- Needed: 3,000 a year, two in each robot wrist.
- Job: take the drive from a small mitre gear to a toothed-belt pulley.
- Lengths are from the point where the mitre gears' axes cross.
- Mitre gear: from 17 to 32, then a 1 mm shim.
- Two tapered roller bearings of 15 mm bore, back to back, with a spacer between them. The backs of their inner rings are at 33 and 79.
- Seal lip on 25 mm, from 80 to 87. It keeps the oil from the belt.
- Pulley hub: from 88 to 106.5.
- Gear and pulley have the same splined bore, module 0.5 with 27 teeth. Both must come off for service.
- Peak torque 22.6 N m. The belt pulls on the pulley with about 800 N, centred at 102.5.

Gear and pulley both hang outside the bearings, so the parts on this shaft have to be clamped tight yet come off again. I put a 25 mm collar between the inner bearing parts and the pulley. Its rim is the seal's track. A screw in one end pulls gear, shim, bearings and spacer against it; a screw in the other end pulls on the pulley. Both ends are tapped M6.

The bearing seat is 15 mm, ground. The collar's rim must be hardened to 55 HRC and ground without feed, or the seal will wear it and leak. Each end has a 14.5 mm spline and a 12 mm neck, 6.5 mm long, where the cutter runs out. The gear's spline is hobbed. The pulley's has to be shaped: a 32 mm hob would need 12.8 mm to clear the collar, and would cut into the seal's track.

The necks are the weakest place. Taken with a 6 mm hole through them, 22.6 N m gives 71 MPa in shear. At the pulley, 800 N on 14.5 mm adds 73 MPa of bending. At the gear, 1,170 N on the teeth, 13.9 mm from the bearing seat, adds 102 MPa. The end screws, of grade 10.9 and fully tightened, stretch the necks with about 15 kN, which is 177 MPa more. At the gear that makes about 305 MPa together, which tempered 42CrMo4, with a yield point of 750 MPa, carries easily.

The shaft is 88.5 mm long, turned from bar in two chuckings.

The part in build123d (millimetres):

```python
"""Cross shaft."""

import math
from collections import namedtuple
from types import SimpleNamespace as Sizes
from build123d import *

LEAD = 0.5  # lead-in chamfer
K5 = 0.01  # on a shaft under a rolling bearing
PITCH = {3: 0.5, 4: 0.7, 5: 0.8, 6: 1, 8: 1.25, 10: 1.5, 12: 1.75, 16: 2, 24: 3}


def around(count, first=0.0):
    return tuple(first + 360 * k / count for k in range(count))


Gear = namedtuple("Gear", "module teeth")
Bearing = namedtuple("Bearing", "name bore od w")
SPLINE_15 = Gear(0.5, 27)
SPLINE_PLAY = 0.03
PRESSURE_ANGLE = 20  # of gears and splines
RUN_OUT = {0.5: 6.5, 0.8: 8}  # the neck behind a spline, where its cutter runs out, by module
B6911 = Bearing("6911", 55, 80, 13)
TAPER = Bearing("30302", 15, 42, 14.25)
CROSS_SEAL = Bearing("25", 25, 42, 7)
SHIM_15 = Bearing("15", 15, 21, 1)
NECK = Sizes(flange=176, thick=20, rim=4, hub=66, half=70, room=45, way=48, passage=64, seats=36, seal=18, side=90, bearing=-62)  # a housing of the wrist; half: from the point where the mitre gears' axes cross to its side
PULLEY = Sizes(teeth=40, w=28, flange=70, y=88.5, hub=24, recess=(20, 10))  # y: where its toothed rim starts, from the point where the mitre gears' axes cross
TRUNNION = Sizes(d=55, inner=30, collar=62, collar_w=4, shoulder=36)  # shoulder: the bore between its two cups
SMALL_MITRE = Sizes(gear=Gear(3, 15), face=9, front=17, back=27, hub=25, end=32, spline=SPLINE_15, shim=SHIM_15, shaft=17.5)
END_SCREW = Sizes(m=6, length=16, tapped=15)  # clamps a splined hub against its shoulder
BACKLASH = 0.08


def on_z(z, x=0, y=0, way=1):
    return Plane((x, y, z), x_dir=(1, 0, 0), z_dir=(0, 0, way)).location


def polar(r, angle, x=0, y=0):
    return x + r * math.cos(math.radians(angle)), y + r * math.sin(math.radians(angle))


def outline(corners):
    """A face through corners (x, y) or (x, y, radius)."""
    ends, edges = [], []
    for k, corner in enumerate(corners):
        p = Vector(*corner[:2])
        if len(corner) == 2:
            ends.append((p, None, p))
            continue
        u, v = ((Vector(*corners[i % len(corners)][:2]) - p).normalized() for i in (k - 1, k + 1))
        half = math.acos(u.dot(v)) / 2
        run = corner[2] / math.tan(half)
        ends.append((p + u * run, p + (u + v).normalized() * corner[2] * (1 / math.sin(half) - 1), p + v * run))
    for (a, mid, b), following in zip(ends, ends[1:] + ends[:1]):
        if mid is not None:
            edges.append(Edge.make_three_point_arc(a, mid, b))
        if (following[0] - b).length > 1e-6:
            edges.append(Edge.make_line(b, following[0]))
    return Face(Wire(edges))


def prism(face, z0, z1):
    return Solid.extrude(Pos(0, 0, z0) * face, (0, 0, z1 - z0))


def half_section(profile):
    return Plane.XZ * outline(profile)


def turned(profile):
    """A solid of revolution about z through (radius, z) or (radius, z, corner radius)."""
    return Solid.revolve(half_section(profile), 360, Axis.Z)


def rod(d, z0, z1):
    return Solid.make_cylinder(d / 2, abs(z1 - z0), Plane.XY.offset(min(z0, z1)))


def stepped(start, *steps, inside=False):
    """One side of a turned profile from z = start through steps (diameter, to z), with a lead-in on each outer corner."""
    way = -1 if inside else 1
    points, z, last = [], start, None
    for k, (d, end) in enumerate(steps):
        r, ahead = d / 2, steps[k + 1][0] / 2 if k + 1 < len(steps) else None
        first, second = (LEAD if other is None else max(0, min(LEAD, way * (r - other))) for other in (last, ahead))
        points += [(r - way * first, z), (r, z + first), (r, end - second), (r - way * second, end)] if d else [(0, z), (0, end)]
        z, last = end, r
    return [p for k, p in enumerate(points) if not k or math.dist(p, points[k - 1]) > 1e-6]


def sleeve(start, outside, inside=None):
    """A closed turned profile from outer and inner steps."""
    return stepped(start, *outside) + stepped(start, *(inside or [(0, outside[-1][1])]), inside=True)[::-1]


Cut = namedtuple("Cut", "kind at d depth above pitch", defaults=(0, 0, 0))
SEATS, HOLES = ("face", "bore", "groove"), ("spot", "drill", "ream", "pin", "tap")


def tapped(places, m, depth, pitch=0):
    return [Cut("tap", at, m, depth, 0, pitch or PITCH[m]) for at in places]


def pilot_hole(cut):
    """Diameter and full depth of the drilled hole under a feature."""
    if cut.kind == "tap":
        return round(cut.d - cut.pitch + 0.01, 1), cut.depth + 2 * cut.pitch
    return (round(cut.d - 0.3, 1), cut.depth + 1) if cut.kind == "ream" else (cut.d, cut.depth)


def cutter(cut, pointed=True):
    """The metal that a feature takes away."""
    r = cut.d / 2
    if cut.kind in ("face", "spot"):
        return cut.at * rod(cut.d, 0, cut.above)
    if cut.kind == "groove":
        return cut.at * (rod(cut.d + cut.pitch, -cut.depth, 0) - rod(cut.d - cut.pitch, -cut.depth, 0))
    if cut.kind == "bore":
        mouth = [(r, cut.above), (0, cut.above)] if cut.above else [(r, -LEAD), (r + LEAD, 0), (0, 0)]
        return cut.at * turned([(0, -cut.depth), (r, -cut.depth), *mouth])
    d, depth = pilot_hole(cut)
    step = [] if cut.kind in ("drill", "pin") else [(d / 2, -cut.depth), (r, -cut.depth)]
    point_angle = 118 if d > 20 or cut.kind == "pin" else 140
    point_length = d / 2 / math.tan(math.radians(point_angle / 2)) if pointed or cut.kind == "pin" else 0
    return cut.at * turned([(0, -depth - point_length), (d / 2, -depth), *step, (r, cut.above), (0, cut.above)])


def machine(cuts):
    """Takes features out of the part that is being built: faces and bores as listed, then holes."""
    for cut in cuts:
        if cut.kind in SEATS:
            add(cutter(cut), mode=Mode.SUBTRACT, clean=False)
    for kind in HOLES:
        if tools := [cutter(cut) for cut in cuts if cut.kind == kind]:
            add(tools, mode=Mode.SUBTRACT, clean=False)


def tip(gear):
    return gear.module * (gear.teeth + 2)


def flank(module, teeth, backlash=BACKLASH):
    """Points (radius, half the tooth's angle) up an involute flank, from root to tip."""
    pitch, pressure = module * teeth / 2, math.radians(PRESSURE_ANGLE)
    base, root = pitch * math.cos(pressure), pitch - 1.25 * module

    def half(r):
        angle = math.acos(min(base / r, 1))
        return math.degrees((math.pi - backlash) / 2 / teeth + math.tan(pressure) - pressure - math.tan(angle) + angle)

    return [(r, half(r)) for r in (root, max(base, root + 0.2 * module), pitch, pitch + module)]


def cut_round(face, d, z0, z1):
    """Takes away what stands outside a face, up to the diameter d."""
    add(prism(Face(Wire.make_circle(d / 2), [face.outer_wire()]), z0, z1), mode=Mode.SUBTRACT)


def run_out(spline):
    """The diameter of the neck behind a spline."""
    return round(spline.module * (spline.teeth - 2.5) - 0.21, 1)


def spline_outline(spline):
    """The outline of a splined shaft, with a tooth on +x."""
    root, _, *rest = flank(*spline, 2 * SPLINE_PLAY / spline.module)
    side, edges = [root, *rest], []
    for a in around(spline.teeth):
        up, down = ([polar(r, a + way * half) for r, half in side] for way in (-1, 1))
        edges += [Edge.make_three_point_arc(*up), Edge.make_line(up[2], down[2]), Edge.make_three_point_arc(*down[::-1]), Edge.make_line(down[0], polar(root[0], a + 360 / spline.teeth - root[1]))]
    return Face(Wire(edges))


def cut_spline(spline, z0, z1):
    cut_round(spline_outline(spline), tip(spline) + 1, z0, z1)


def spline_steps(spline, end, shoulder):
    """The turned steps of a splined shaft's end at z = end, with its neck up to the shoulder."""
    neck = RUN_OUT[spline.module]
    return [(tip(spline), shoulder - neck), (run_out(spline), shoulder)] if end < shoulder else [(run_out(spline), shoulder + neck), (tip(spline), end)]


def spline_seat(spline, end, shoulder):
    return spline, *sorted((end, shoulder + math.copysign(RUN_OUT[spline.module], end - shoulder)))


def end_thread(z, way):
    return tapped([on_z(z, way=way)], END_SCREW.m, END_SCREW.tapped)


def key_place(key, shaft_d, middle):
    return Plane((shaft_d / 2 - key.sunk, 0, middle), x_dir=(0, 0, 1), z_dir=(1, 0, 0)).location


def make_key(key):
    with BuildPart() as part:
        with BuildSketch():
            SlotOverall(key.length, key.w)
        extrude(amount=key.h)
    return part.part


def turned_part(profile, keyseats=(), grooves=(), undercuts=(), cuts=(), splines=()):
    """A revolved profile with keyseats (key, diameter, middle), grooves outside and undercuts inside (diameter, from, to), drilled features and splines (size, from, to)."""
    with BuildPart() as part:
        revolve(half_section(profile), Axis.Z)
        for key, d, middle in keyseats:
            add(key_place(key, d, middle) * make_key(key), mode=Mode.SUBTRACT)
        for spline in splines:
            cut_spline(*spline)
        for d, z0, z1 in grooves:
            add(rod(2 * d, z0, z1) - rod(d, z0, z1), mode=Mode.SUBTRACT)
        for undercut in undercuts:
            add(rod(*undercut), mode=Mode.SUBTRACT)
        machine(cuts)
    return part.part


TRUNNION_END = NECK.half + TRUNNION.collar_w + B6911.w
CROSS_BEARINGS = (SMALL_MITRE.end + SHIM_15.w, TRUNNION_END - CROSS_SEAL.w - 1)  # the backs of the two cones, which point at each other
PULLEY_HUB = (TRUNNION_END + 1, PULLEY.y + PULLEY.w - PULLEY.recess[1])  # from the shaft's collar to the washer
CROSS_ENDS = ((SPLINE_15, SMALL_MITRE.shaft, CROSS_BEARINGS[0] + 0.2), (SPLINE_15, PULLEY_HUB[1] - LEAD, PULLEY_HUB[0]))  # one screw clamps gear, cones and spacer against the collar, the other the pulley
CROSS_SHAFT = dict(profile=sleeve(SMALL_MITRE.shaft, [*spline_steps(*CROSS_ENDS[0]), (TAPER.bore + K5, CROSS_BEARINGS[1]), (CROSS_SEAL.bore, PULLEY_HUB[0]), *spline_steps(*CROSS_ENDS[1])]),
                   splines=[spline_seat(*end) for end in CROSS_ENDS], cuts=[*end_thread(CROSS_ENDS[0][1], -1), *end_thread(CROSS_ENDS[1][1], 1)])

result = turned_part(**CROSS_SHAFT)
```
